When a robot's elbow overruns its sensors, a Ø4 steel pin at radius 23.5 mm from the joint's axis must be brought to rest softly at either end of a curved track. The track is a rebate in the rim of a Ø43 mm bore, open to the bore and reaching out to radius 25.8 mm, 5.5 mm deep, with R2.2 corners; it ends 147.9° to each side of mid-swing, the pin's centre should meet the cushion at 128°, and the pin reaches 5 mm into the track from the rim's face. In the bore a Ø42 mm hub turns with the pin, and the forearm that carries both passes 1 mm from that face. Each hit brings up to 0.09 J, some grease may be about, there is no room for a screw, and two per robot make 300 a year.

Rubber of 90 Shore A gives a short, firm stop, and NBR stands grease. The shape is flat, so it is laser-cut from 5 mm sheet with no die to buy. It is bonded to the track's roof, where the pin overlaps it by 4.5 mm.

The pin's leading side is 4.9° ahead of its centre, so the cushion starts at 132.9°. It fills the last 15° of the track, 6.2 mm at the pin's radius. I expect a hit to squeeze it by about 6°, or 2.5 mm, to be tested.

Rubber changes shape but hardly volume. The piece therefore spans only radii 21.8 to 25.8 mm, about the pin's own width, which leaves it 0.8 mm to bulge toward the hub and 1.5 mm toward the forearm. These gaps hold about 22 and 36 mm³, but the pin stands in the second. At a 2.5 mm squeeze its round side covers at most 2π + 0.5 × 4 = 8.3 mm² of the piece: it pushes aside 8.3 × 4.5 = 37 mm³ of rubber and takes 8.3 × 1.5 = 12 mm³ of the gap. About 46 mm³ is left, so the rubber isn't locked solid. But it will probably press on the turning hub: the test must show that it neither drags nor tears there, or its inner radius must grow. Its outer rear corner follows the track's R2.2. The same piece, turned over, fits the other end.

The part in build123d (millimetres):

```python
"""Elbow buffer. It should stop a crash at full speed, 0.09 J, in about 6 degrees. It is bonded in, and changed with the forearm off."""

import math
from build123d import *

ELBOW_SWING = 120
TRIP_PAST = 0.5  # degrees beyond its range at which a joint's flag breaks the beam
ELBOW_RUN_OUT = 7.5
ELBOW_STOP = ELBOW_SWING + TRIP_PAST + ELBOW_RUN_OUT
BUFFER_T = 5  # sheet of 90 Shore A
SMALL_LEAD_IN = 0.3
BIG_DOWEL_D = 4
ELBOW_BOSS_D = 56
STOP_PIN_R = 23.5
STOP_TRACK = (17, 25.8)  # radii of the cut; the housing's metal starts at 21.5, the wall of its bore
STOP_TRACK_R = 2.2
ELBOW_BUFFER_AT, ELBOW_BUFFER_SPAN, ELBOW_BUFFER_FROM = ELBOW_STOP + math.degrees(math.asin(BIG_DOWEL_D / 2 / STOP_PIN_R)), 15, 21.8


def polar(r, angle):
    return (r * math.cos(math.radians(angle)), r * math.sin(math.radians(angle)))


def sector(inner, outer, start, end, radius):
    """Part of a ring, between two angles."""
    arcs = [[polar(r, angle) for angle in (start, (start + end) / 2, end)] for r in (inner, outer)]
    with BuildSketch() as plan:
        with BuildLine():
            for points in arcs:
                ThreePointArc(*points)
            for k in (0, 2):
                Line(arcs[0][k], arcs[1][k])
        make_face()
        fillet(plan.vertices(), radius)
    return plan.sketch


def stop_track():
    """The rebate in the housing's rim in which the forearm's stop pin runs; a buffer lies in each end."""
    half = ELBOW_BUFFER_AT + ELBOW_BUFFER_SPAN
    return sector(*STOP_TRACK, -half, half, STOP_TRACK_R)


with BuildPart() as buffer:
    with BuildSketch():
        add(stop_track())
        add(sector(ELBOW_BUFFER_FROM, ELBOW_BOSS_D / 2, ELBOW_BUFFER_AT, 180, SMALL_LEAD_IN), mode=Mode.INTERSECT)
    extrude(amount=BUFFER_T, dir=(0, 0, 1))

result = buffer.part
```
